- Closes the rear of a cargo carrier's sealed hull and holds the fittings an operator reaches from behind.
- Datum: hull centre line, top of the floor at the plate. Hull sides stand at ±287 mm up to 134 mm high; above that, side tubes stand at ±290. The lid frame lies at 154.
- A deck tube passes 5 mm behind the plate, its underside at 116.
- Two brake releases: M16 necks, T-bars 56 wide, pulled 35 mm rearward. Their cables arrive along the left wall.
- Battery isolator: M20 neck, body 54 across inside, key 44 wide outside.
- Charge socket: M20 neck, 34 across. Camera: M16, 26 across, on the centre line. Vent: M16, 21 across.
- Rain, mud, hosing. 30 a year.

Six fittings must share one wall, stay watertight and leave room for a hand. A flat plate of 3 mm S235, laser cut, does this: every hole comes out in the same cut, and the plate welds to the steel hull round it.

The lower part is 574 mm wide and fits between the hull sides. Above 134 mm it widens to 580 and rests on their top edges, which also locates it for welding.

All holes lie in one row 71 mm above the floor, 45 below the deck tube, so fingers get round the handles. The releases sit on the left, where their cables arrive, at 245 and 172 mm. Their T-bars are then 17 mm apart and 14 clear of the hull side. The isolator follows at 106, the camera at 0, the charge socket at −70 and the vent at −235. Holes are 16.3 and 20.3 mm, close enough for flat sealing washers to cover the gap.

The part in CadQuery (millimetres):

```python
"""Rear plate. x runs to the carrier's left from the hull's centre line, y up from the ground: the top of the floor at the plate lies at y = 339.
The outer face is z = 0, and z points forward into the hull."""

import math
import cadquery as cq


def cos(a):
    return math.cos(math.radians(a))


def tan(a):
    return math.tan(math.radians(a))


THIN = 2
SHEET = 3
PLATE = 5
TAIL = -750
DECK_Z = 505
HALF_HULL = 290
TUBE_W = 25
BELLY_Z, RAMP = 270, 12  # the hull's underside; axle tubes and chain guards hang lower
AXLE_XS = (375, -480)
MIDDLE = sum(AXLE_XS) / 2
RAMP_FRONT = 300
RAMP_REAR = 2 * MIDDLE - RAMP_FRONT
REAR_X = TAIL + 30  # the rear plate stands back, so that rear tube and hull sides meet a wall before its fittings do
INSIDE = HALF_HULL - SHEET
LID_T = 4
LID_Z = DECK_Z - LID_T
SPACER_T = 3
SEAT_Z = LID_Z - SPACER_T
RIB_Z = LID_Z - TUBE_W
SIDE_TOP = RIB_Z - SHEET
ISOLATOR_Y = 106
FITTING_HOLE = 16.3
REAR_Z, BIG_FITTING_HOLE = 410, 20.3
CHARGE_Y, REAR_CAMERA_Y, RELEASE_YS, VENT_Y = -70, 0, (245, 172), -235


def belly(x):
    """Height of the hull's underside."""
    return BELLY_Z + tan(RAMP) * max(x - RAMP_FRONT, RAMP_REAR - x, 0)


def floor_top(x):
    return belly(x) + (THIN if RAMP_REAR <= x <= RAMP_FRONT else THIN / cos(RAMP))


foot, top = floor_top(REAR_X), SEAT_Z - PLATE

plate = (
    cq.Workplane("XY")
    .polyline([
        (-INSIDE, foot),
        (INSIDE, foot),
        (INSIDE, SIDE_TOP),
        (HALF_HULL, SIDE_TOP),
        (HALF_HULL, top),
        (-HALF_HULL, top),
        (-HALF_HULL, SIDE_TOP),
        (-INSIDE, SIDE_TOP),
    ])
    .close()
    .extrude(SHEET)
)
plate = plate.cut(
    cq.Workplane("XY")
    .pushPoints([(y, REAR_Z) for y in (REAR_CAMERA_Y, VENT_Y, *RELEASE_YS)])
    .circle(FITTING_HOLE / 2)
    .extrude(SHEET)
)
plate = plate.cut(
    cq.Workplane("XY")
    .pushPoints([(y, REAR_Z) for y in (ISOLATOR_Y, CHARGE_Y)])
    .circle(BIG_FITTING_HOLE / 2)
    .extrude(SHEET)
)

result = plate
```
